The outer link of a palletizing robot runs from the elbow drive to the wrist. Datum: the elbow axis and the link's middle plane.

- Elbow: a reducer with a 156 mm body and a 192 mm flange, twelve M10 screws on a 174 mm circle. The flange seats 2 mm beyond the middle plane.
- Wrist: a 25 mm shaft, parallel, 720 mm away, in a fork 68 mm wide.
- Stops: just past 58° down and 24° up, polyurethane buffers 40 × 25 mm (M8) on this part meet the lower arm's sides, 68 mm from its centre line and 94 mm below the elbow. They sit 76 mm from the middle plane. Four smaller ones, 20 × 15 mm (M6), meet a crank's tail 146 mm from it, when the link slopes just past 103.5° below level or 30.5° above. The tail's faces then lie 80 mm from the elbow axis.
- A 28 mm cable conduit enters from above near the elbow. One 16 mm sleeve leaves there, and three leads of 6 to 9 mm leave near the wrist.
- Zero: with the link level and the lower arm upright, a 6 mm gauge pin goes through a hole in the lower arm, 104.5 mm straight above the elbow axis, into this part.
- Peak moment at the elbow: 2,400 N m.
- 200 a year.

A hollow limb that hides cables, with a drum at one end and stops on its side, is a casting. Ductile iron takes the shocks of the stops, and sand moulds suit 200 a year. One core forms the inside; the round side holes carry it.

The limb is 110 mm deep near the drum and about 60 at the neck, as the moment falls toward the wrist. Walls are 7 mm. The limb's weakest place is beside the conduit's 36 mm hole, 146 mm out. There 2,400 N m has dropped to 1,910, and the nominal stress is about 45 MPa.

The drum is 222 mm across with a bored seat for the reducer. The tip is faced to 64 mm, 2 mm clear of the fork on each side. Both bores are cut in one set-up, so that the axes stay parallel.

Two posts carry the buffers. They reach 156 mm from the middle plane, so broad feet tie them to the drum. If the drive presses the small buffers against the crank's tail with its full 2,400 N m, 94 mm from the axis, they push back with 25.5 kN, 100 mm beyond the feet. The post then bears about 230 MPa at its foot, five times as much as the limb. So the iron must be a grade that yields at 300 MPa or more, such as EN-GJS-500-7.

The model, in CadQuery:

```python
"""Forearm."""

import math
import cadquery as cq

FOREARM = 720
ELBOW_RANGE = (-58, 24)
OVERRUN = 0.5  # from the end of a range to its buffer; the draft of the cast faces adds as much again
DRAFT, STOCK, LEAD_IN = 1.2, 3, 0.5
PITCH = {3: 0.5, 4: 0.7, 5: 0.8, 6: 1, 8: 1.25, 10: 1.5, 12: 1.75, 16: 2}
TAP_DRILL = {3: 2.5, 4: 3.3, 5: 4.2, 6: 5, 8: 6.8, 10: 8.5, 12: 10.2}
DRILL_POINT = 140
ZERO_PIN = 6  # each axis is at its zero when a gauge pin goes through its pair of reamed holes
UP = (0, 0, 1)
NEAR = (0, -1, 0)
FAR = (0, 1, 0)


class Holes:
    """Holes from the points at, against out. kind: tapped or reamed."""

    def __init__(self, at, out, d, depth, kind, through=True):
        self.at, self.out, self.d, self.depth, self.kind, self.through = at, out, d, depth, kind, through

    @property
    def drill(self):
        return TAP_DRILL[self.d] if self.kind == "tapped" else round(self.d - 0.2, 2)

    @property
    def drilled_depth(self):
        """A blind tapped or reamed hole is drilled deeper than it is finished."""
        return self.depth + (round(3 * PITCH[self.d]) + 1 if self.kind == "tapped" else 2)


class Seat:
    """A machined bore with a lead-in; was: its diameter before."""

    def __init__(self, at, out, d, depth, was=0):
        self.at, self.out, self.d, self.depth, self.was = at, out, d, depth, was


class Flat:
    """A machined round face, cleared to rise above it."""

    def __init__(self, at, out, size, rise):
        self.at, self.out, self.size, self.rise = at, out, size, rise


class Buffer:
    """A round polyurethane buffer with a threaded stud"""

    def __init__(self, d, high, stud):
        self.d, self.high, self.stud = d, high, stud

    @property
    def stud_long(self):
        return self.stud + 2


def ring_of(pcd, angles):
    """Points on a pitch circle: at the angles given, or so many evenly."""
    angles = [360 * k / angles for k in range(angles)] if isinstance(angles, int) else angles
    return [(pcd / 2 * math.cos(math.radians(a)), pcd / 2 * math.sin(math.radians(a))) for a in angles]


def at_y(y, spots):
    return [(x, y, z) for x, z in spots]


def swung(angle, points):
    """Points (along, aside) on a ray from the origin at angle; aside counts anticlockwise."""
    cos, sin = math.cos(math.radians(angle)), math.sin(math.radians(angle))
    return [(along * cos - aside * sin, along * sin + aside * cos) for along, aside in points]


def buffer_taps(buffer, angle, aside, alongs, y):
    """The holes for buffers at level y, in a drafted face that looks toward the ray at angle and lies aside of it at y = 0."""
    side, lean = math.copysign(1, aside), math.tan(math.radians(DRAFT))
    (x, z), = swung(angle, [(0, -side)])
    spots = swung(angle, [(along, aside + side * lean * y) for along in alongs])
    return Holes(at_y(y, spots), cq.Vector(x, lean, z).normalized().toTuple(), buffer.stud, buffer.stud_long + 2, "tapped", False)


REDUCER_BODY, REDUCER_CASE_PCD = 156, 174
CASE_SCREWS = 12
CONDUIT_HOLE = 36
ELBOW_FLOOR = 2
ELBOW_ZERO = (209, [90])
FOREARM_WALL = 7
FOREARM_ROWS = [(62, -86, 80, 38, 16), (105, -63, 66, 37, 16), (140, -48, 62, 36, 16), (178, -42, 62, 35, 15), (300, -29, 62, 33, 15), (470, -11, 62, 30, 14),
                (605, 0, 61, 28, 13), (635, -1, 58, 28, 13), (668, -10, 44, 28, 13), (712, -22, 26, 28, 13)]  # out, bottom, top, half width, corner
ELBOW_DRUM, ELBOW_DRUM_NEAR, ELBOW_DRUM_FAR, ELBOW_DRUM_BORE, ELBOW_RING = 222, -45, 48, 197, 32
FOREARM_CORE_HOLES = [(-200, 12, 50), (-458, 24, 27)]  # x, z, diameter
FOREARM_PADS, FOREARM_PAD, FOREARM_PAD_LEVEL = [-200, -512], 30, 69
CONDUIT_AT = -146
DRUM_PAD, DRUM_PAD_ANGLE = (14, 24), 60
NECK_SLOT_AT = -662
NECK_SLOT = (42, 30)
BRANCH_AT = (-112, -8, 24)
BRANCH_SLOT = (34, 22)
TIP_D, TIP_HALF, PIVOT_D = 66, 32, 25
POST_RAYS = [(270 + ELBOW_RANGE[0] - OVERRUN, -1), (270 + ELBOW_RANGE[1] + OVERRUN, 1)]  # where the lower arm then points, and the side on which the post stands
POST_FACE, POST_ROOT, POST_FAR = 92, 24, 156
POST = [(50, POST_FACE), (117, POST_FACE), (117, 136), (84, 136)]  # along the ray, aside
POST_FOOT = [(90, 40), (120, 88), (120, 139), (80, 139), (0, 104)]
ELBOW_BUFFER, ELBOW_BUFFER_OUT, ELBOW_BUFFER_Y = Buffer(40, 25, 8), 94, 76
TAIL_BUFFER, TAIL_BUFFER_OUT, TAIL_BUFFER_Y = Buffer(20, 15, 6), (83, 105), POST_FAR - 10
FOREARM_FACE = Flat((0, ELBOW_FLOOR, 0), NEAR, ELBOW_DRUM_BORE - 2, 5)
FOREARM_SEAT = Seat(FOREARM_FACE.at, NEAR, REDUCER_BODY, ELBOW_RING - ELBOW_FLOOR, REDUCER_BODY - 2 * STOCK)
FOREARM_TAPS = Holes(at_y(ELBOW_FLOOR, ring_of(REDUCER_CASE_PCD, CASE_SCREWS)), NEAR, 10, 21, "tapped", False)
TIP_FACES = [Flat((-FOREARM, s * TIP_HALF, 0), (0, s, 0), TIP_D + 4, 5) for s in (-1, 1)]
TIP_SEAT = Seat(TIP_FACES[0].at, NEAR, PIVOT_D, 2 * TIP_HALF)
POST_TAPS = [buffer_taps(ELBOW_BUFFER, ray, side * POST_FACE, [ELBOW_BUFFER_OUT], ELBOW_BUFFER_Y) for ray, side in POST_RAYS]
POST_TIP_TAPS = [buffer_taps(TAIL_BUFFER, ray, side * POST_FACE, TAIL_BUFFER_OUT, TAIL_BUFFER_Y) for ray, side in POST_RAYS]
FOREARM_ZERO = Holes(at_y(ELBOW_DRUM_FAR, ring_of(*ELBOW_ZERO)), FAR, ZERO_PIN, 10, "reamed", False)
FOREARM_PAD_TAPS = Holes([(x, 0, FOREARM_PAD_LEVEL + 1) for x in FOREARM_PADS], UP, 6, FOREARM_PAD_LEVEL - 62 + FOREARM_WALL + 2, "tapped")


def plane(at, out):
    return cq.Plane(at, None, out)


def outline(points, corner=0, rounded=lambda v: True):
    """A flat wire through the points, with rounded corners."""
    wire = cq.Wire.makePolygon([cq.Vector(x, y, 0) for x, y in points], close=True)
    if not corner:
        return wire
    face = cq.Face.makeFromWires(wire)
    return face.fillet2D(corner, [v for v in face.Vertices() if rounded(v)]).outerWire()


def oblong(size, centre=(0, 0)):
    """The corners of a rectangle."""
    return [(centre[0] + sx * size[0] / 2, centre[1] + sy * size[1] / 2) for sx, sy in ((-1, -1), (1, -1), (1, 1), (-1, 1))]


def disc(d, centre=(0, 0)):
    return cq.Wire.makeCircle(d / 2, cq.Vector(*centre, 0), cq.Vector(0, 0, 1))


def spun(points):
    """A solid of revolution about z, from its half section (radius, z)."""
    return cq.Workplane("XZ").polyline(points).close().revolve(360, (0, 0, 0), (0, 1, 0))


def tapered(wire, y0, y1, edge=0):
    """An outline (x, z), laid across at y0 and drawn to y1 with draft; edge rounds its far end."""
    base = cq.Workplane("XZ", origin=(0, y0, 0))
    solid = base.newObject([wire.moved(base.plane.location)]).toPending().extrude(y0 - y1, taper=DRAFT)
    return solid.faces(">Y" if y1 > y0 else "<Y").edges().fillet(edge) if edge else solid


def drafted(wire, y0, y1, edge=0):
    """The same to both sides of a parting at y = 0, at which it is widest."""
    return tapered(wire, 0, y0, edge).union(tapered(wire, 0, y1, edge))


def even(rows, count):
    """Rows at even steps, on curves that pass through the given ones and never overshoot them."""
    rates = [[(v - u) / (b[0] - a[0]) for u, v in zip(a, b)] for a, b in zip(rows, rows[1:])]
    slopes = [rates[0], *([2 * p * q / (p + q) if p * q > 0 else 0 for p, q in zip(a, b)] for a, b in zip(rates, rates[1:])), rates[-1]]
    out = []
    for i in range(count):
        s = rows[0][0] + i * (rows[-1][0] - rows[0][0]) / (count - 1)
        k = max(j for j in range(len(rows) - 1) if rows[j][0] <= s + 1e-9)
        h = rows[k + 1][0] - rows[k][0]
        t = (s - rows[k][0]) / h
        out.append([(1 + 2 * t) * (1 - t) ** 2 * a + t * (1 - t) ** 2 * h * p + t * t * (3 - 2 * t) * b + t * t * (t - 1) * h * q
                    for a, b, p, q in zip(rows[k], rows[k + 1], slopes[k], slopes[k + 1])])
    return out


def forearm_limb(wall=0, span=None):
    """The cast limb through its rows, drafted from its middle. With wall: the room inside it, over span."""
    sections = []
    for s, low, high, half, corner in even(FOREARM_ROWS, 36):
        if span and not span[0] <= s <= span[1]:
            continue
        low, high, half = low + wall, high - wall, half - wall
        lean = 1.3 * half * math.tan(math.radians(DRAFT))
        wire = outline([(low, 0), (low + lean, -half), (high - lean, -half), (high, 0), (high - lean, half), (low + lean, half)],
                       corner - wall / 2, lambda v: abs(v.Center().y) > 1)
        sections.append(wire.moved(cq.Plane((-s, 0, 0), UP, (-1, 0, 0)).location))
    return cq.Workplane(obj=cq.Solid.makeLoft(sections))


def cut(body, tool, places):
    for place in places:
        body = body.cut(cq.Workplane(obj=tool.val().moved(place.location)))
    return body


def face_off(body, *flats):
    """Feature: machined faces."""
    for f in flats:
        body = body.cut(cq.Workplane(plane(f.at, f.out)).circle(f.size / 2).extrude(f.rise))
    return body


def bore(body, *seats):
    """Feature: bores, each with its lead-in."""
    for s in seats:
        r = s.d / 2
        body = cut(body, spun([(0, 0), (r + LEAD_IN, 0), (r, -LEAD_IN), (r, -s.depth), (0, -s.depth)]), [plane(s.at, s.out)])
    return body


def drill(body, *patterns):
    """Feature: tapped and reamed holes."""
    for h in patterns:
        r, core = h.d / 2, h.drill / 2
        mouth = [(0, 0)] + ([(r + LEAD_IN, 0), (r, -LEAD_IN)] if h.kind == "reamed" else [(r, 0)])
        point = [(core, -h.depth), (core, -h.drilled_depth), (0, -h.drilled_depth - core / math.tan(math.radians(DRILL_POINT / 2)))]
        body = cut(body, spun(mouth + [(r, -h.depth)] + ([(0, -h.depth)] if h.through else point)), [plane(p, h.out) for p in h.at])
    return body


def post_outline(points, k, corner):
    """An outline of the front (0) or rear (1) post."""
    ray, side = POST_RAYS[k]
    return outline(swung(ray, [(along, side * aside) for along, aside in points]), corner)


def forearm_outside():
    arm = forearm_limb().union(drafted(disc(ELBOW_DRUM), ELBOW_DRUM_NEAR, ELBOW_DRUM_FAR, edge=2))
    # The fillet runs where the limb meets the drum
    arm = arm.edges(cq.selectors.BoxSelector((-115, -50, -80), (-75, 50, 80), boundingbox=True)).fillet(5)
    arm = arm.union(drafted(disc(TIP_D + 1, (-FOREARM, 0)), -TIP_HALF - STOCK, TIP_HALF + STOCK))
    # The posts stand on feet that tie them to the drum; the front one leaves the conduit's hole free
    arm = arm.union(drafted(post_outline(POST_FOOT, 1, 8), -16, ELBOW_DRUM_FAR - 2, edge=3))
    arm = arm.union(tapered(post_outline(POST_FOOT, 0, 8), POST_ROOT, ELBOW_DRUM_FAR - 2, 3))
    below = cq.Workplane("XY").box(600, 2 * (POST_ROOT + 2), 600)
    for k in (0, 1):
        arm = arm.union(tapered(post_outline(POST, k, 4), 0, POST_FAR).cut(below))
    arm = arm.union(tapered(outline(swung(DRUM_PAD_ANGLE, oblong(DRUM_PAD, (ELBOW_DRUM / 2 - 2, 0))), 2), 0, ELBOW_DRUM_NEAR + 2))
    for x in FOREARM_PADS:
        pad = spun([(0, -12), (FOREARM_PAD / 2 + 3, -12), (FOREARM_PAD / 2 - 1, 0), (0, 1)])
        arm = arm.union(pad.translate((x, 0, FOREARM_PAD_LEVEL)))
    slope, r, R = math.tan(math.radians(1.5 * DRAFT)), FOREARM_SEAT.was / 2, ELBOW_DRUM_BORE / 2
    return cut(arm, spun([(0, -60), (R, -60), (R - 2, -ELBOW_RING - 4), (R - 6, -ELBOW_RING), (r + ELBOW_RING * slope, -ELBOW_RING), (r, 0),
                          (r + 0.1, STOCK - ELBOW_FLOOR), (R - 1, STOCK - ELBOW_FLOOR), (R, STOCK - ELBOW_FLOOR + 1), (R + 48 * slope, 50), (0, 50)]),
               [plane((0, 0, 0), NEAR)])


def forearm_room(prints=25):
    """The core's shape: the hollow limb, the holes by which it is held, and the cables' ways."""
    room = forearm_limb(FOREARM_WALL, (115, 680))
    for x, z, d in FOREARM_CORE_HOLES:
        room = room.union(drafted(disc(d + 1, (x, z)), -35 - prints, 35 + prints))
    room = room.cut(tapered(post_outline(POST_FOOT, 0, 8), POST_ROOT - 4, ELBOW_DRUM_FAR))
    room = room.union(cq.Workplane("XY", origin=(CONDUIT_AT, 0, 30)).circle(CONDUIT_HOLE / 2).extrude(32 + prints))
    # The neck's slot is upright, its ends drafted to both sides of y = 0
    z0, z1 = 20, 58 + prints
    slot = cq.Workplane("XY", origin=(NECK_SLOT_AT, 0, 0)).rect(*NECK_SLOT).extrude(100).edges("|Z").fillet(9)
    ends = drafted(outline(oblong((NECK_SLOT[0] + 20, z1 - z0), (NECK_SLOT_AT, (z0 + z1) / 2))), -NECK_SLOT[1] / 2 - 1, NECK_SLOT[1] / 2 + 1)
    return room.union(slot.intersect(ends))


def make_forearm():
    arm = forearm_outside().cut(forearm_room())
    arm = face_off(arm, FOREARM_FACE, *TIP_FACES)
    arm = arm.cut(cq.Workplane("XZ", origin=BRANCH_AT).slot2D(*BRANCH_SLOT).extrude(-ELBOW_DRUM_NEAR))
    arm = bore(arm, FOREARM_SEAT, TIP_SEAT)
    return drill(arm, FOREARM_TAPS, FOREARM_PAD_TAPS, FOREARM_ZERO, *POST_TAPS, *POST_TIP_TAPS)


result = make_forearm()
```
